- The visible front plate of a sample drawer. It carries the handle and closes the front of a slot for a removable shield.
- Datum: the drawer's centre line and the underside of its box.
- Box: two side walls, 1.5 mm thick, end against the plate's rear. Their outer faces are 289.8 mm apart.
- Spacer, fixed to the box: 5 mm thick and 143 mm wide, behind the middle of the plate, with an opening of 96.6 × 43.6 mm round the handle.
- Handle: its pocket, 88 × 42 mm, passes through the plate, centred 30 mm up. In front, its flange and lip cover 3.5 to 53.8 mm of height. Behind, a clamp bears with two upright legs, 34 mm long, 46.3 mm either side of centre.
- Shield: in front, its feet come down to 57 mm, right above the plate's edge. Behind the plate, their tongues reach down the slot to 34 mm, from 72.5 to 117.5 mm either side of centre.
- Pull on the handle: up to 25 N.
- Buffer may run down it. 800 a year.

The height is set from two sides. The handle's lip reaches 53.8 mm up and the shield's feet come down to 57 mm, so the plate ends at 56 mm: 2.2 mm above the lip and 1 mm below the feet. It is 289.8 mm wide, flush with the box's side walls, and is welded to these and to the spacer. The upper corners are rounded to 20 mm.

The handle's opening is 88.6 × 42.6 mm, 0.3 mm larger than the pocket on each side, and the flange and lip hide its edge.

A flat blank of 1.5 mm DC01 steel is enough, because the spacer, welded to it, stiffens it round the opening and passes the handle's pull on to the box. Laser cutting needs no die at 800 a year. Powder coating follows the welding, so that the seams are covered against buffer too.

The model, in FreeCAD:

```python
"""Drawer front. x = 0 is the drawer's centre line, z = 50 the underside of its box; the plate's rear is at y = 11.5."""

import FreeCAD as App
import Part
from FreeCAD import Vector

T = 1.5
HANDLE_CUT = (88.6, 42.6)
HANDLE_LIP = 10
BOX_X = 158
SLIDE_W = 13.1
DRAWER_X, DRAWER_Y, DRAWER_Z, DRAWER_FACE_TOP = BOX_X - SLIDE_W, (11.5, 248), (50, 112), 106

PULL = Vector(0, DRAWER_Y[0] - T, 75)
PULL_CUT = PULL + Vector(0, 0, HANDLE_LIP / 2)


def plate(w, h, t, corner):
    """A plate standing in XZ, t thick along y, from its low corner."""
    return Part.makeBox(w, t, h, corner)


def edges_through(shape):
    """The straight edges that run through the thickness."""
    return [e for e in shape.Edges if e.BoundBox.YLength > T / 2]


front = plate(2 * DRAWER_X, DRAWER_FACE_TOP - DRAWER_Z[0], T,
              Vector(-DRAWER_X, DRAWER_Y[0] - T, DRAWER_Z[0]))
top = [e for e in edges_through(front) if e.CenterOfMass.z > DRAWER_FACE_TOP - 0.01]
front = front.makeFillet(20, top)

w, h = HANDLE_CUT
opening = plate(w, h, T, PULL_CUT - Vector(w / 2, 0, h / 2))
opening = opening.makeFillet(2, edges_through(opening))

result = front.cut(opening)
Part.show(result)
```
